Stereo camera units hang on posts round a robot cell. This part is their housing.

- Datum: the long axis, x toward the view, lengths from the middle.
- Inside: a steel strip, 60 × 495 × 4 mm, its back at x = −20, with four M4 screws at (±24, ±110) driven from the front. It carries two cameras at ±195 whose lenses end at x = 32.
- A circuit board, 72 × 495 × 1.6 mm, has its back at x = 20. It has 16 mm holes for the lenses and 8 mm holes in front of the strip's four screws. Strip and board slide in together from one end.
- A flat acrylic front, 60 × 470 mm, is glued on. Each lens needs a 44 mm opening behind it.
- Both ends take a cover with two M4 screws, 41 mm either side of the axis, and an M8 swivel screw 62 mm behind the axis.
- Two 13 × 48 mm openings at the side take spare sockets.
- At most 510 mm long, 110 mm wide and 130 mm deep. 250 a year.

Everything inside slides in along one direction, so an extruded section can hold it all. 6063-T6 suits thin walls, here 3 mm.

The section is a 96 mm round with a flat at x = 36. The flat is 63 mm wide, enough for the 60 mm front, and its inside at 33 mm clears the lenses. A tail runs back round the swivel axis.

The die also gives two ledges for the strip, two 2.2 mm grooves that guide the board, and cores for the M4 and M8 end threads. None of these needs milling.

After sawing to 496 mm, only holes and threads remain: two 44 mm lens windows, two side openings, the threads in the ends and the ledges, and four 8 mm holes in the flat. A driver reaches the strip's screws through these, and the glued front then covers them.

The part in CadQuery (millimetres):

```python
"""Node body. z starts at one end, so the middle that the brief measures from lies at z = 248."""

import cadquery as cq

TAP_DRILL = {3: 2.5, 4: 3.3, 5: 4.2, 6: 5, 8: 6.8, 10: 8.5, 12: 10.2, 16: 14, 20: 17.5}


def corners(x, y):
    return [(x, y), (-x, y), (-x, -y), (x, -y)]


NODE_R, NODE_FLAT, NODE_TAIL, NODE_PIVOT, NODE_L, NODE_WALL = 48, 36, 20, 62, 496, 3
BASELINE = 390
FILTER_D = 48
NODE_PORTS, NODE_SOCKETS, NODE_SOCKET = [(0, 41), (0, -41)], (215, 285), (16, 52)
NODE_BOARD = (72, 495, 1.6)
NODE_BOARD_X = 20
SPINE_X = -20
SPINE_SCREWS = corners(24, 110)
LEDGE = (6, 18)
KEY_WAY = 8


def bar(w, h, x=0):
    """A rectangular bar as long as the node, centred on x."""
    return cq.Workplane("XY").center(x, 0).rect(w, h).extrude(NODE_L)


def rods(points, d, length=NODE_L, z=0):
    return cq.Workplane("XY", origin=(0, 0, z)).pushPoints(points).circle(d / 2).extrude(length)


def node_outline(inset=0):
    """Round, with a flat toward +x and a tail that ends about the swivel."""
    width = 2 * (NODE_TAIL - inset)
    return (
        cq.Workplane("XY")
        .circle(NODE_R - inset)
        .extrude(NODE_L)
        .union(cq.Workplane("XY").center(-NODE_PIVOT / 2, 0).slot2D(NODE_PIVOT + width, width).extrude(NODE_L))
        .cut(bar(NODE_R, 2 * NODE_R, NODE_FLAT - inset + NODE_R / 2))
        .edges("|Z")
        .edges(cq.selectors.BoxSelector((-NODE_PIVOT + 1, -NODE_R, -1), (-1, NODE_R, NODE_L + 1)))
        .fillet(3.5)
    )


def node_section():
    w, _, t = NODE_BOARD
    # grooves that guide the board
    x = NODE_BOARD_X + t / 2
    grooves = bar(t + 4.6, 2 * NODE_R, x).cut(bar(t + 5, w - 5, x)).cut(bar(t + 0.6, w + 1, x))
    # ledges that the spine is screwed to
    x = SPINE_X - LEDGE[0] / 2
    ledges = bar(LEDGE[0], 2 * NODE_R, x).cut(bar(LEDGE[0] + 1, 2 * LEDGE[1], x))
    ports = cq.Workplane("XY").pushPoints(NODE_PORTS).rect(11, 11).extrude(NODE_L).edges("|Z").fillet(3)
    pivot = rods([(-NODE_PIVOT, 0)], 15).union(bar(NODE_TAIL, NODE_WALL, -NODE_PIVOT - NODE_TAIL / 2))
    ribs = grooves.union(ledges).union(ports).union(pivot).intersect(node_outline(1))
    return (
        node_outline()
        .cut(node_outline(NODE_WALL))
        .union(ribs)
        .cut(rods(NODE_PORTS, TAP_DRILL[4]))
        .cut(rods([(-NODE_PIVOT, 0)], TAP_DRILL[8]))
    )


LENSES, WINDOW_D, SOCKET_X = [(0, BASELINE / 2), (0, -BASELINE / 2)], FILTER_D - 4, -NODE_PIVOT + 5

part = node_section()

front = cq.Workplane("YZ", origin=(NODE_FLAT + 1, 0, NODE_L / 2))
part = part.cut(front.pushPoints(LENSES).circle(WINDOW_D / 2).extrude(-NODE_WALL - 2))
part = part.cut(front.pushPoints(SPINE_SCREWS).circle(KEY_WAY / 2).extrude(-NODE_WALL - 4))

for z in NODE_SOCKETS:
    socket = (
        cq.Workplane("XZ", origin=(SOCKET_X, NODE_TAIL + 1, z))
        .rect(NODE_SOCKET[0] - 3, NODE_SOCKET[1] - 4)
        .extrude(NODE_WALL + 4)
        .edges("|Y")
        .fillet(2.5)
    )
    part = part.cut(socket)

# threads at the major diameter
spine = cq.Workplane("YZ", origin=(SPINE_X + 1, 0, NODE_L / 2))
part = part.cut(spine.pushPoints(SPINE_SCREWS).circle(4 / 2).extrude(-LEDGE[0] - 2))
for points, m, depth in ((NODE_PORTS, 4, 12), ([(-NODE_PIVOT, 0)], 8, 17)):
    part = part.cut(rods(points, m, depth)).cut(rods(points, m, depth, NODE_L - depth))

result = part
```
